One body carries upper-arm rotation and elbow in a small child's prosthesis. Datum: the vertical rotation axis and the body's top face.

- Rotation: a 14 mm spigot, 6 mm deep, in a slit liner of 16 mm outside. Two 2 × 18 mm pins, 6 mm either side and 3.2 mm down, retain it. A 3 mm stop pin on radius 11.2 mm dips 1.5 mm; travel 80° each way.
- Elbow: cross axis 2.5 mm behind, 10.5 mm down; slit bushes, 9.6 mm outside, 8 to 14.8 mm out on each side.
- Both joints must hold 1.0 N m, each set by an M4 × 16 screw on springs (400 N).
- End stops: 4 mm strikers lie level with the cross axis, 5.25 mm off centre, one behind, one ahead. They bring 10 N m, after rubber bumpers (2 mm stems) 15 mm from that axis.
- Weight load 150 N.
- A plastic shell hangs under the plate on two M2 × 8 screws from below, through 2 mm shelves, 11 mm ahead and 10.2 mm either side.
- Room: 35 mm across, 21 mm ahead and behind.
- 20 a year.

Both joints want a bore that can be squeezed, so the block is two slit clamps in one piece, milled from 7075 and hard anodised.

The upper clamp is a plate 7 mm thick, 34 mm round and cut to 29.6 mm across. Its 1.6 mm slit runs from the rear past the bore and leaves a 3 mm hinge in front. The screw pulls two ears together behind the spigot.

Two lugs hang from the plate for the bushes. Their bores reach 1.3 mm up into the plate's height, which is how the two axes come so close. Only the inner lug is slit, below its bore; I estimate 1.4 N m from this one clamp, to be tested.

Each striker comes to rest in a cradle with a 5 mm groove, 10.4 to 12.8 mm from the axle. At 10 N m it takes 10 / 0.0116 = 860 N, metal on metal, so rubber doesn't set the stop.

The stop pin runs in a curved track 1.7 mm deep. The retaining pins enter from the front, and 1.5 mm holes behind them admit a punch once the upper clamp's screw, which crosses these holes, is out.

The part in CadQuery (millimetres):

```python
"""Elbow block. Two slit clamps in one piece: one squeezes the liner on the anchor's spigot, the other a bush on the axle.

Drawn in the arm's frame: x ahead, y to the inner side, z up. The origin lies on the rotation axis, 33 mm below the top face.
"""

import math
import cadquery as cq

LEAD_IN = 0.3
ELBOW_X, ELBOW_Z = -2.5, 22.5
TURN_RANGE = 80
ELBOW_RANGE = (-84, 10)
ANCHOR_Z = 33.5
SPIGOT_END = 27
TURN_WASHER_T = 0.5
LINER_D = 16
TURN_BORE = 14.4
BUSH_D = 9.6
BLOCK_TOP = ANCHOR_Z - TURN_WASHER_T
KEEPER_Z = 29.8
KEEPER_Y = 6
KEEPER_X = -9
KEEPER_L = 18
KEEPER_MOUTH = 2.2
PUNCH_HOLE = 1.5
BALL_SCREWS = [(11, side * 10.2) for side in (-1, 1)]
TURN_STOP_R = 11.2
TRACK = (3.2, 1.7)
BLOCK_D, BLOCK_Z, LUG_Y, SLIT, HINGE_T, SCREW_SEAT_D = 34, 26, (7.5, 14.8), 1.6, 3, 8.3
EAR_X, EAR_Z = (-15.3, -8.6), 25  # the turntable clamp's ears are deeper round its screw
TURN_SCREW, FLEX_SCREW = (-11.9, 28.8, LUG_Y[0]), (11.1, 14.7, -9.7)  # x, z, y of the springs' seat; y, z, x of the springs' seat
LUG_X, LUG_FEET = (FLEX_SCREW[2], 4.7), (15.2, 10.7)  # the plain lug's foot, the slit one's
STRIKER_D = 4
STRIKER_Y = 5.25
CRADLE_R, CRADLE_D, CRADLE_DEPTH = (10.4, 12.8), 5, 0.5  # from and to, measured from the axle
BUMPER_R = 15
BUMPER_HOLE = (2, 2)
BUMPER_LOBE = 2.4
STRIKERS = [(180 - ELBOW_RANGE[0], -1), (-ELBOW_RANGE[1], 1)]  # angle about the axle; side in y, and of bumper and cradle in x
BUMPERS, CRADLES = ([(ELBOW_X + side * r, side * STRIKER_Y, BLOCK_Z) for _, side in STRIKERS] for r in (BUMPER_R, sum(CRADLE_R) / 2))
CRADLE_Z = ELBOW_Z + STRIKER_D / 2
PIN_D = 2
PRESS = 0.02


def polar(r, angle, centre=(0, 0)):
    return centre[0] + r * math.cos(math.radians(angle)), centre[1] + r * math.sin(math.radians(angle))


def hull(z, *circles):
    """The outline that wraps circles (x, y, radius), given counter-clockwise, at height z."""
    normals = []
    for (x, y, r), (u, v, s) in zip(circles, circles[1:] + circles[:1]):
        normals.append(math.degrees(math.atan2(v - y, u - x) - math.acos((r - s) / math.hypot(u - x, v - y))))
    x, y, r = circles[0]
    outline = cq.Workplane("XY", origin=(0, 0, z)).moveTo(*polar(r, normals[-1], (x, y)))
    for k, (x, y, r) in enumerate(circles):
        start, sweep = normals[k - 1], (normals[k] - normals[k - 1]) % 360
        u, v, s = circles[(k + 1) % len(circles)]
        outline = (
            outline.threePointArc(polar(r, start + sweep / 2, (x, y)), polar(r, start + sweep, (x, y)))
            .lineTo(*polar(s, normals[k], (u, v)))
        )
    return outline.close()


def keeper_holes(x, d, length):
    """A hole along each keeper pin, from x on."""
    return (
        cq.Workplane("YZ", origin=(x, 0, KEEPER_Z))
        .pushPoints([(-KEEPER_Y, 0), (KEEPER_Y, 0)])
        .circle(d / 2)
        .extrude(length)
    )


lug_size = LUG_X[1] - LUG_X[0], LUG_Y[1] - LUG_Y[0]
plain_lug = (
    cq.Workplane("XY", origin=(sum(LUG_X) / 2, -sum(LUG_Y) / 2, LUG_FEET[0]))
    .rect(*lug_size)
    .extrude(BLOCK_Z - LUG_FEET[0])
    .intersect(cq.Workplane("XY").circle(BLOCK_D / 2).extrude(BLOCK_TOP))
)
slit_lug = (
    cq.Workplane("XY", origin=(sum(LUG_X) / 2, sum(LUG_Y) / 2, LUG_FEET[1]))
    .rect(*lug_size)
    .extrude(BLOCK_TOP - LUG_FEET[1])
)
ears = cq.Workplane("XY", origin=(EAR_X[0], 0, EAR_Z)).box(
    EAR_X[1] - EAR_X[0], 2 * LUG_Y[0], BLOCK_TOP - EAR_Z, centered=(False, True, False)
)
cradles = (
    cq.Workplane("XY")
    .pushPoints(CRADLES)
    .rect(CRADLE_R[1] - CRADLE_R[0], STRIKER_D)
    .extrude(-(BLOCK_Z - CRADLE_Z + CRADLE_DEPTH))
)
cradle_grooves = (
    cq.Workplane("YZ")
    .pushPoints([(y, CRADLE_Z - CRADLE_D / 2, x) for x, y, _ in CRADLES])
    .cylinder(3, CRADLE_D / 2)
)

block = (
    hull(BLOCK_Z, (0, 0, BLOCK_D / 2), (EAR_X[0], LUG_Y[0] - 1, 1), (*BUMPERS[0][:2], BUMPER_LOBE))
    .extrude(BLOCK_TOP - BLOCK_Z)
    .intersect(cq.Workplane("XY").box(50, 2 * LUG_Y[1], 2 * BLOCK_TOP))
    .union(plain_lug)
    .union(slit_lug)
    .union(ears)
    .union(cradles)
    .cut(cradle_grooves)
)

# the liner's seat, with a chamfered mouth, and the bore below it
top = cq.Workplane("XY", origin=(0, 0, BLOCK_TOP))
block = (
    block.copyWorkplane(top)
    .cskHole(LINER_D, LINER_D + 2 * LEAD_IN, 90, BLOCK_TOP - SPIGOT_END)
    .copyWorkplane(top)
    .hole(TURN_BORE, BLOCK_TOP - BLOCK_Z)
)

# the slit runs on past the bore, and leaves a hinge
block = block.cut(
    cq.Workplane("XY", origin=(BLOCK_D / 2 - HINGE_T - 2 * BLOCK_D, 0, EAR_Z))
    .box(2 * BLOCK_D, SLIT, 9, centered=(False, True, False))
)

# the bush's bore, chamfered at both ends
for plane, y in (("XZ", -LUG_Y[1]), ("ZX", LUG_Y[1])):
    block = (
        block.copyWorkplane(cq.Workplane(plane, origin=(ELBOW_X, y, ELBOW_Z)))
        .cskHole(BUSH_D, BUSH_D + 2 * LEAD_IN, 90, LUG_Y[1])
    )
block = block.cut(
    cq.Workplane("XY", origin=(ELBOW_X, sum(LUG_Y) / 2, ELBOW_Z - 15))
    .box(SLIT, 10, 15, centered=(True, True, False))
)

# room for the screw's head and springs
block = block.cut(
    cq.Workplane("XY")
    .box(20, 20, 20, centered=False)
    .edges("|Y")
    .fillet(SCREW_SEAT_D / 2)
    .translate((TURN_SCREW[0] + SCREW_SEAT_D / 2 - 20, TURN_SCREW[2], TURN_SCREW[1] - SCREW_SEAT_D / 2))
)

# each friction screw's hole is wider from its seat to the slit
turn_seat = cq.Workplane("ZX", origin=(TURN_SCREW[0], TURN_SCREW[2], TURN_SCREW[1]))
flex_seat = cq.Workplane("ZY", origin=(FLEX_SCREW[2], FLEX_SCREW[0], FLEX_SCREW[1]))
for seat, slit in ((turn_seat, TURN_SCREW[2]), (flex_seat, ELBOW_X - FLEX_SCREW[2])):
    block = block.copyWorkplane(seat).cboreHole(4, 4.5, slit, 25)

block = (
    block.cut(keeper_holes(-BLOCK_D, PUNCH_HOLE, BLOCK_D))
    .cut(keeper_holes(KEEPER_X, PIN_D - PRESS, KEEPER_L))
    .cut(keeper_holes(KEEPER_X + KEEPER_L, KEEPER_MOUTH, BLOCK_D))
)

# the stop pin's track
inner, outer = TURN_STOP_R - TRACK[0] / 2, TURN_STOP_R + TRACK[0] / 2
track = (
    cq.Workplane("XY", origin=(0, 0, BLOCK_TOP))
    .moveTo(*polar(outer, -TURN_RANGE))
    .threePointArc((outer, 0), polar(outer, TURN_RANGE))
    .threePointArc(polar(TRACK[0] / 2, TURN_RANGE + 90, polar(TURN_STOP_R, TURN_RANGE)), polar(inner, TURN_RANGE))
    .threePointArc((inner, 0), polar(inner, -TURN_RANGE))
    .threePointArc(polar(TRACK[0] / 2, -TURN_RANGE - 90, polar(TURN_STOP_R, -TURN_RANGE)), polar(outer, -TURN_RANGE))
    .close()
    .extrude(-TRACK[1])
)
bumper_holes = cq.Workplane("XY").pushPoints(BUMPERS).circle(BUMPER_HOLE[0] / 2).extrude(BUMPER_HOLE[1])

result = (
    block.cut(track)
    .cut(bumper_holes)
    .copyWorkplane(top)
    .pushPoints(BALL_SCREWS)
    .hole(2, 8)
)
```
